- One of two upright plates that carry the shoulder of a syringe-driven teaching arm. Datum: middle of the foot edge on the turntable, x forward, y up.
- M3 bolts: the shoulder at (0, 102), the lifting cylinder at (10, 62).
- The turntable is 58 mm across and 2.5 mm thick. It has slots 10.2 x 2.6 mm at x = ±8. A bearing ring runs directly beneath them and must stay free of glue.
- A boom rail swings past the outer face, 0.2 mm away.
- Worst load: 0.8 N m of fore-and-aft bending at the foot, shared by both plates, when the hand is held fast.
- Humidity varies. 10,000 a year are needed.

The foot passes the bending into the turntable, so the plate is widest there: 40 mm, tapering to an R14 top round the shoulder bolt. Laser-cut 2.5 mm plywood gives the flat faces that the boom rail runs past.

Two tabs, 10 mm long, hold it. Their centres are 16 mm apart, so 0.8 N m shared by two plates loads each tab with 800 / (16 x 2) = 25 N. Over 44 mm² of glued face that is 0.6 MPa.

The tabs are 2.2 mm deep, 0.3 mm less than the turntable. They and their glue therefore stay off the bearing ring. Both bolt holes are 3.2 mm; the lower one keeps over 4 mm of wood to the front edge.

The model, in build123d:

```python
"""Cheek."""

from math import acos, atan2, cos, dist, sin
from build123d import *

T = 2.5  # basswood model plywood, sanded; set to each batch as measured (2.3 to 2.7): the tabs' depth follows, and the turntable's slots are cut 0.1 wider than this
PIVOT_HOLE = 3.2  # runs on an M3 screw
TAB = 10
LEAD_IN = 0.4  # on the corners of each tab
CHEEK_W, CHEEK_TOP_R = 40, 14
CHEEK_TAB_X = 8
CHEEK_TAB_L = T - 0.3  # short of the turntable's underside, which keeps the tabs and their glue off the thrust ring
SHOULDER_H = 102
LIFT_PIVOT = (10, 62)  # the shoulder cylinder's pivot, forward of the axis and above the disc


def tangent(point, centre, radius, side):
    """Where a line from the point touches the circle, passing it on the right (1) or the left (-1)."""
    angle = atan2(point[1] - centre[1], point[0] - centre[0]) + side * acos(radius / dist(point, centre))
    return centre[0] + radius * cos(angle), centre[1] + radius * sin(angle)


front, back = (tangent((side * CHEEK_W / 2, 0), (0, SHOULDER_H), CHEEK_TOP_R, side) for side in (1, -1))
with BuildPart() as cheek:
    with BuildSketch() as outline:
        with BuildLine():
            Polyline(back, (-CHEEK_W / 2, 0), (CHEEK_W / 2, 0), front)
            ThreePointArc(front, (0, SHOULDER_H + CHEEK_TOP_R), back)
        make_face()
        with Locations((0, -CHEEK_TAB_L / 2)), GridLocations(2 * CHEEK_TAB_X, 0, 2, 1):
            Rectangle(TAB, CHEEK_TAB_L)
        chamfer(outline.vertices().group_by(Axis.Y)[0], LEAD_IN)
    extrude(amount=T, dir=(0, 0, 1))
    with Locations((0, SHOULDER_H), LIFT_PIVOT):
        Hole(PIVOT_HOLE / 2)

result = cheek.part
```
